Design the front panel that covers the sensors of a delivery robot, below its doors. From the floor at the robot's centre (x right, y rearward), a bracket face at y = -232.5 offers screw holes at x = -148, 0 and 148, z = 393. Two sonar sleeves, 49.2 x 22.2 mm with round ends, sit at x = ±78.5, z = 391, and grip a 3 mm wall whose face is at y = -255. Two cameras have noses of 60 x 13 mm: the left one looks level from (-50, -250.5, 418.5), the right one 35 degrees down from (50, -244, 423.5). Side covers leave a gap of 330.5 mm, and the doors begin at z = 496 with their faces at y = -235. It will be bumped and wiped daily. Yearly need: 1,000.

Sonars and cameras want different depths, so one flat face won't do. The sonars sit in an upright face at y = -255. The cameras look through a recess 4 mm deep, which puts its face 0.5 mm in front of the level camera's nose. The recess has 30 degree flanks, so that they stay out of the view. Above it, a ramp leads back to a sill under the doors.

I mould the panel in PC-ABS with a 3 mm wall. Between the sonar and camera openings only 8.5 mm of material remains, and there the tougher blend is worth more than plain ABS. A polished steel mould gives a surface that wipes clean.

The sonar slots are 49 x 22 mm, a light squeeze on the sleeves. The camera slots are 61 x 16 mm. The panel is 329.5 mm wide at its rear and leaves at least 0.5 mm at each side.

Three bosses reach back to the bracket and take tapping screws from behind, so no screw shows. The mould opens toward the front.

CAD program (FreeCAD, mm):

```python
"""Sensor band."""

import math

import FreeCAD as App
import Part
from FreeCAD import Vector

WALL, DRAFT, SEAM = 3, 1, 0.5  # moulded covers
BOSS_DRAFT = 0.5
PILOT = {2.9: 2.3, 3.5: 2.8}  # cored holes for tapping screws
BASE_X = 230
BASE_Y = 255  # the upright face lies this far in front of the robot's centre


def both(*spots):
    """These points and their mirror images left of the middle."""
    return [(side * x, *rest) for x, *rest in spots for side in (1, -1)]


CHIN_Z = 358
COLLAR_Z = 490
FASCIA_X, FASCIA_BACK, RAMP_Z, SILL_Y, SILL_Z = 165, -217, 436, -236, 482  # the sensor band
RECESS_Z0, RECESS_Z1, RECESS_X0, RECESS_X1, RECESS_DEPTH = 406, 431, 132, 148, 4
SONAR_X, SONAR_Z, SONAR_PITCH, SONAR_D = 78.5, 391, 27, 19
CAMERA_X = 50
CAMERA_Z = 418.5
CAMERA_WINDOW = (61, 16)
SENSOR_BRACKET_Y = -232.5
FASCIA_SCREWS = [(-148, 393), (0, 393), (148, 393)]
BACK = Vector(0, 1, 0)
FRONT = Vector(0, -1, 0)


def lean(height, angle=DRAFT):
    return height * math.tan(math.radians(angle))


def across(y):
    """Sketch plane with x and z as its axes."""
    return App.Placement(Vector(0, y, 0), App.Rotation(Vector(1, 0, 0), 90))


def along(x):
    """Sketch plane with y and z as its axes; it faces right."""
    return App.Placement(Vector(x, 0, 0), App.Rotation(Vector(1, 1, 1), 120))


def outline(plane, *corners, narrow=0):
    """A convex polygon on the plane, drawn in by narrow; a third number rounds that corner."""
    points = [Vector(corner[0], corner[1], 0) for corner in corners]
    bends = []
    for i, (u, v, *radius) in enumerate(corners):
        before = (points[i - 1] - points[i]).normalize()
        after = (points[(i + 1) % len(points)] - points[i]).normalize()
        inward = (before + after).normalize()
        half = before.getAngle(after) / 2
        r = radius[0] if radius else 0
        centre = points[i] + inward * (r / math.sin(half))
        r -= narrow
        tip = centre - inward * (r / math.sin(half))
        if r > 0:
            reach = r / math.tan(half)
            bend = [tip + before * reach, centre - inward * r, tip + after * reach]
        else:
            bend = [tip]
        bends.append([plane.multVec(point) for point in bend])
    edges = []
    for i, bend in enumerate(bends):
        edges.append(Part.LineSegment(bends[i - 1][-1], bend[0]).toShape())
        if len(bend) == 3:
            edges.append(Part.Arc(*bend).toShape())
    return Part.Wire(edges)


def slot(y, x, z, length, width, depth):
    """A slot with round ends, from y towards the back."""
    r = width / 2
    h = length / 2 - r
    wire = Part.Wire([
        Part.LineSegment(Vector(x - h, y, z - r), Vector(x + h, y, z - r)).toShape(),
        Part.Arc(Vector(x + h, y, z - r), Vector(x + h + r, y, z), Vector(x + h, y, z + r)).toShape(),
        Part.LineSegment(Vector(x + h, y, z + r), Vector(x - h, y, z + r)).toShape(),
        Part.Arc(Vector(x - h, y, z + r), Vector(x - h - r, y, z), Vector(x - h, y, z - r)).toShape(),
    ])
    return Part.Face(wire).extrude(BACK * depth)


def drafted(corners, y, way, length, angle=DRAFT):
    """The outline at y drawn out along way, narrowing by the angle."""
    near = outline(across(y), *corners)
    far = outline(across(y + way.y * length), *corners, narrow=lean(length, angle))
    return Part.makeLoft([near, far], True, True)


def cones(spots, d0, d1, way, depth):
    return [Part.makeCone(d0 / 2, d1 / 2, depth, spot, way) for spot in spots]


def bosses(tips, d, way, length):
    """Drafted bosses, from their tips along way to the wall."""
    return cones(tips, d, d + 2 * lean(length, BOSS_DRAFT), way, length)


def pilots(tips, screw, way, depth):
    """Cored, drafted holes for tapping screws of this size."""
    return cones(tips, PILOT[screw], PILOT[screw] - 2 * lean(depth, BOSS_DRAFT), way, depth)


def at_y(spots, y):
    return [Vector(x, y, z) for x, z in spots]


def recess_block(grow=0):
    corners = [(side * (x + grow), z + way * grow * 0.6, 4 + grow)
               for side, x, z, way in ((-1, RECESS_X0, RECESS_Z0, -1), (1, RECESS_X0, RECESS_Z0, -1),
                                       (1, RECESS_X1, RECESS_Z1, 1), (-1, RECESS_X1, RECESS_Z1, 1))]
    return drafted(corners, grow - BASE_Y, BACK, RECESS_DEPTH, 30)


def sensor_band_body(inset=0):
    """An upright face, a ramp, and the sill under the doors."""
    x = FASCIA_X - SEAM / 2 - inset
    z0, z1, r = CHIN_Z + inset, COLLAR_Z + 5, 5 - inset
    body = drafted([(-x, z0, r), (x, z0, r), (x, z1, r), (-x, z1, r)], FASCIA_BACK, FRONT, BASE_Y + FASCIA_BACK + 1)
    profile = outline(along(-BASE_X), (0, CHIN_Z - 5), (inset - BASE_Y, CHIN_Z - 5), (inset - BASE_Y, RAMP_Z - inset * 0.2, 9 - inset),
                      (SILL_Y + inset * 0.7, SILL_Z - inset * 0.8, 6 - inset), (FASCIA_BACK + 1, COLLAR_Z - inset * 1.1), (0, COLLAR_Z))
    body = body.common(Part.Face(profile).extrude(Vector(2 * BASE_X, 0, 0)))
    return body.cut(recess_block(inset))


tips = at_y(FASCIA_SCREWS, SENSOR_BRACKET_Y)
reach = SENSOR_BRACKET_Y + BASE_Y - WALL
band = sensor_band_body().cut(sensor_band_body(WALL))
band = band.multiFuse(bosses(tips, 7, FRONT, reach)).removeSplitter()
for pilot in pilots(tips, 3.5, FRONT, reach):
    band = band.cut(pilot)
for x, z in both((SONAR_X, SONAR_Z)):
    band = band.cut(slot(-BASE_Y, x, z, SONAR_PITCH + SONAR_D + 3, SONAR_D + 3, WALL))
for x, z in both((CAMERA_X, CAMERA_Z)):
    band = band.cut(slot(RECESS_DEPTH - BASE_Y, x, z, *CAMERA_WINDOW, WALL))

result = band.removeSplitter()
Part.show(result)
```
